Exhaust from an air ejector is loud. This housing holds a foam tube round the stream and screws onto the ejector's cap. Datum: the cap's end face; lengths run outward.

- Cap: M20 × 1 thread, 10 mm deep, in a neck 24.6 mm across, with a 19 mm bore behind it.
- Foam: a tube 14 mm inside, 26 mm outside and 49 mm long, put in from the outer end.
- Outer end: an open threaded ring, M28 × 1 over 4.5 mm, with a 26.6 mm nose 3 mm long. It must tighten on something firmer than foam.
- The stream must stay straight and open.
- A second silencer lies 40 mm away, axis to axis, and the outer end may stand out by up to 85 mm.
- Someone will grab it: 100 N sideways at the free end.
- 500 a year.

The hand's push decides the root. At 78 mm from the free end it makes 7.8 N m, and the thread's relief, 18.4 mm outside and 15 mm inside, sees 7,800 / 341 = 23 MPa. Aluminium carries that easily. I turn the shell from bar and anodise it black.

The neck is 24.2 mm across, to follow the cap, and a cone widens it to a 30.5 mm barrel. That leaves 2.25 mm of wall round the foam and 1.25 mm at the end thread. The whole stands out 76 mm.

Inside, the 15 mm throat opens to 21 mm, then to the 26 mm foam room, which starts at 19.5 mm. The foam rests on the step there. At 68.5 mm a narrow shoulder stops the end ring's nose, so the ring tightens on metal and only closes the foam in. All steps widen towards the outer end, so throat and room are bored in one chucking.

The model, in CadQuery:

```python
"""Silencer shell."""

from math import atan2, cos, radians, sin, tan
import cadquery as cq

M20 = (20, 1)
M28 = (28, 1)
DRILL_POINT = tan(radians(31))  # depth of a 118 degree point for each millimetre of radius
NECK_OD, NECK_LENGTH, CONE_END, CONE_BLEND, SILENCER_D, SILENCER_LENGTH = 24.2, 12.5, 18, 3, 30.5, 76
SILENCER_SPIGOT, SILENCER_THROAT, SILENCER_NECK_BORE = 8, 15, 21
END_RING = 7.5
END_RING_THREAD = 4.5
END_RING_SEAT, END_RING_TAPPED, LINER_AT = SILENCER_LENGTH - END_RING, END_RING_THREAD + 1.5, 19.5
LINER = (14, 26, END_RING_SEAT - LINER_AT)

CONE_SLOPE = atan2((SILENCER_D - NECK_OD) / 2, CONE_END - NECK_LENGTH)
CONE_TANGENT = CONE_BLEND * tan(CONE_SLOPE / 2)
SILENCER_NECK_END = 3.5

neck, throat = SILENCER_NECK_BORE / 2, SILENCER_THROAT / 2
spigot, root, relief = M20[0] / 2, M20[0] / 2 - 0.8, 2
mouth, core = M28[0] / 2, (M28[0] - M28[1]) / 2

shell = (
    cq.Workplane("XZ")
    # threaded spigot: chamfer, thread and relief
    .moveTo(root, -SILENCER_SPIGOT)
    .lineTo(spigot, -SILENCER_SPIGOT + spigot - root)
    .lineTo(spigot, -relief)
    .lineTo(root, -relief)
    .lineTo(root, 0)
    # outside
    .lineTo(NECK_OD / 2 - 0.3, 0)
    .lineTo(NECK_OD / 2, 0.3)
    .lineTo(NECK_OD / 2, NECK_LENGTH)
    .lineTo(SILENCER_D / 2 - CONE_TANGENT * sin(CONE_SLOPE), CONE_END - CONE_TANGENT * cos(CONE_SLOPE))
    .tangentArcPoint((SILENCER_D / 2, CONE_END + CONE_TANGENT), relative=False)
    .lineTo(SILENCER_D / 2, SILENCER_LENGTH - 0.4)
    .lineTo(SILENCER_D / 2 - 0.4, SILENCER_LENGTH)
    # tapped mouth, from the face inward
    .lineTo(mouth + 0.2, SILENCER_LENGTH)
    .lineTo(mouth, SILENCER_LENGTH - 0.2)
    .lineTo(mouth, SILENCER_LENGTH - END_RING_TAPPED)
    .lineTo(core, SILENCER_LENGTH - END_RING_TAPPED)
    # inside
    .lineTo(core, END_RING_SEAT)
    .lineTo(LINER[1] / 2, END_RING_SEAT)
    .lineTo(LINER[1] / 2, LINER_AT)
    .lineTo(neck, LINER_AT)
    .lineTo(neck, SILENCER_NECK_END)
    .lineTo(throat, SILENCER_NECK_END - (neck - throat) * DRILL_POINT)
    .lineTo(throat, -SILENCER_SPIGOT)
    .close()
    .revolve(360, (0, 0, 0), (0, 1, 0))
)

result = shell
```
